Design the fixed axle of a plastic gear wheel in the pan drive of a camera base.

- The wheel has a 3.12 mm bore, 9.0 mm long, and hangs below a plastic chassis. A separate cover holds it up from below.
- The chassis offers a hole of 3.17 mm, 5.95 mm deep, with a lead-in of 0.3 mm x 45° at its upper end, in a boss 6.6 mm across at its top. Take the boss's top as datum. The hole ends at -5.95, and the wheel's bore runs from -6.1 to -15.1.
- The axle goes in from above. A tray lies 1.1 mm over the boss.
- The wheel's output pinion, with its middle at -13.6 mm, pushes sideways with 6 N when the drive's clutch slips. The input teeth add 1.4 N at -7.8 mm.
- The axle must neither turn nor creep out. The wheel runs at up to 120 rpm, indoors.
- Quantity: 20,000 a year.

This is a headed pin with two diameters, which cold heading makes without waste; the seat is then knurled. Stainless 304 work-hardens as it is formed and needs no plating that would change the running fit.

The journal is 3.0 mm, with 0.12 mm play in the wheel, and reaches to -14.7, so it supports nearly the whole bore. The seat is 3.2 mm and knurled, 0.03 over its hole, so it grips the plastic and cannot turn. As the seat is the thicker end, the journal passes the hole freely from above.

A 5.4 mm head stops the pin at its depth. It is 1.0 mm high, which leaves 0.1 under the tray.

The pinion's force acts 7.65 mm below the boss: (6 x 7.65 + 1.4 x 1.9) / 2.65 mm³ = 18 MPa in the journal, a small load for this steel.

The part in CadQuery (millimetres):

```python
"""Wheel pin, head up. The boss's top, the brief's datum, lies at z = 29.9."""

import cadquery as cq

WHEEL_PIN_D, WHEEL_PIN_Z = (3, 3.2, 5.4), (15.2, 24, 29.9, 30.9)  # journal, knurled seat and head


def spun(points):
    """Revolves (radius, height) points about z."""
    return cq.Workplane("XZ").polyline(points).close().revolve(360, (0, 0), (0, 1))


def wheel_pin_outline():
    (journal, seat, head), (tip, step, neck, top) = [d / 2 for d in WHEEL_PIN_D], WHEEL_PIN_Z
    return [(0, tip), (journal - 0.3, tip), (journal, tip + 0.5), (journal, step), (seat, step + 0.3), (seat, neck - 0.2), (seat + 0.2, neck), (head, neck), (head, top - 0.3), (head - 0.3, top), (0, top)]


points = wheel_pin_outline()

result = spun(points)
```
